Two scissor arms of a lift table turn on fixed pivots in its base. Each pivot pin is held on its inner side by a lug, and this part carries both lugs and ties the base's rails together. Measure x forward and z up from the pivot axis, y from the table's middle, in mm.
- The rails are channels whose flange edges face inward at y ±210. Their outer faces lie at z -29 and z 31.
- The lugs are 10 thick and 40 high, centred on z 0, at y ±163 to ±173. They end at x -45, where they are welded on.
- Each lug brings 2.0 kN down at the pivot axis: 4.9 kN a side x 596/843 on the pivot x 0.58 on the lug.
- A hose post 16 in diameter is welded underneath at x -107, y 63.
- Oil, coolant and road salt reach it.
- 500 are needed a year.

The lugs reach forward from this part, so their load twists it: 2.0 kN x 85 mm to its middle is 170 Nm between each lug and the rail beside it. Twist calls for a closed section, so I saw a box tube of 80 x 60 x 4 from S355. Its walls enclose 76 x 56 mm, and the shear is 170,000 / (2 x 4256 x 4) = 5 N/mm2. The same tube slit open would see about 120 and turn much further, tilting the pivots.

The 60 mm side stands upright, so the tube's upper and lower walls line up with the rails' flanges and the load passes straight from wall to flange. It also leaves about 10 mm above and below each lug's root for the weld. The 80 mm side lies along the base and gives each flange that length of seam. Cut square to 420 mm, the tube fits between the flange edges. It is powder coated with the base.

CAD program (CadQuery, mm):

```python
"""Base cross tube.

Drawn along z from one end, with x forward and y up. The origin lies at
x -85, y 210, z 1 of the brief, and z runs toward the brief's -y.
"""

import cadquery as cq

RAIL_H = 60
RAIL_W = 30
RAIL_Y = 240
BASE_CROSS_W = 80
BASE_CROSS_L = 2 * (RAIL_Y - RAIL_W)
BASE_CROSS_WALL = 4

w = BASE_CROSS_W
h = RAIL_H
length = BASE_CROSS_L
wall = BASE_CROSS_WALL

bore = (
    cq.Workplane("XY")
    .rect(w - 2 * wall, h - 2 * wall)
    .extrude(length)
    .edges("|Z")
    .fillet(0.5 * wall)
)

result = (
    cq.Workplane("XY")
    .rect(w, h)
    .extrude(length)
    .edges("|Z")
    .fillet(1.5 * wall)
    .cut(bore)
)
```
